The two blades of a helicopter rotor share one cross spindle, which floats in rubber rings inside the hub. At each end of the hub a part must limit how far the spindle tilts.

- Distances are from the rotor's axis, along the spindle.
- Spindle: 7.98 mm across, hard steel.
- Hub bore: 13 mm across, open at 13 mm, with a 0.5 mm chamfer at its mouth.
- A rubber ring fills the bore from 4.5 to 7.5 mm. The part must hold it there.
- A steel shim, 8 × 9.9 mm, presses on the part from outside. Its face stands at 14 mm.
- Tilt, before the spindle itself bends: 0.4° at most, but not zero, so that the rubber can centre the spindle.
- Radial load: about 145 N from lift.
- 600 a year.

The tilt limit sets the play. A bush with 0.05 mm of room all round touches first at the bore's mouth, 12.5 mm from the rotor's axis, so the spindle stops at 0.05/12.5 rad = 0.23°. The slide fit on the spindle adds up to 0.05°. The outside is therefore 12.9 mm.

The bush is 6.5 mm long. It reaches from the rubber ring to the shim and stands 1 mm out of the hub, so the shim presses on the bush and never on the hub.

Acetal slides on steel without grease and won't mark the spindle or the bore. The lift presses it with 145/(8 × 5) = 3.6 MPa on average, which it bears easily.

It is turned from rod in one clamping, so that bore and outside run true to each other; any error there would eat into the 0.05 mm. Both outer edges have a 0.3 mm chamfer for entry.

The model, in build123d:

```python
"""Damper. z runs outward along the spindle; z = 0 is the end on the rubber ring, 7.5 mm from the rotor's axis."""

from build123d import *

lead = 0.3  # chamfer of the outer edges
damper_d = 13
damper_z = (7.5, 14)
damper_play = 0.05
spindle_d = 8


def outline(corners):
    """A face through corners (x, y); a third number rounds that corner, or chamfers it if it is negative."""
    with BuildSketch() as sketch:
        Polygon(*[c[:2] for c in corners], align=None)
        for x, y, size in (c for c in corners if len(c) > 2):
            corner = sketch.vertices().sort_by_distance((x, y, 0))[0]
            if size > 0:
                fillet(corner, size)
            else:
                chamfer(corner, -size)
    return sketch.sketch


def turn(profile, mode=Mode.ADD):
    """Revolves corners (radius, z) about z."""
    revolve(Plane.XZ * outline(profile), Axis.Z, mode=mode)


def tube(d, bore, length, edge=lead):
    """The profile of a bush with chamfered outer edges."""
    return [(bore / 2, 0), (d / 2, 0, -edge), (d / 2, length, -edge), (bore / 2, length)]


damper_profile = tube(damper_d - 2 * damper_play, spindle_d, damper_z[1] - damper_z[0])
profile = damper_profile

with BuildPart() as part:
    turn(profile)

result = part.part
```
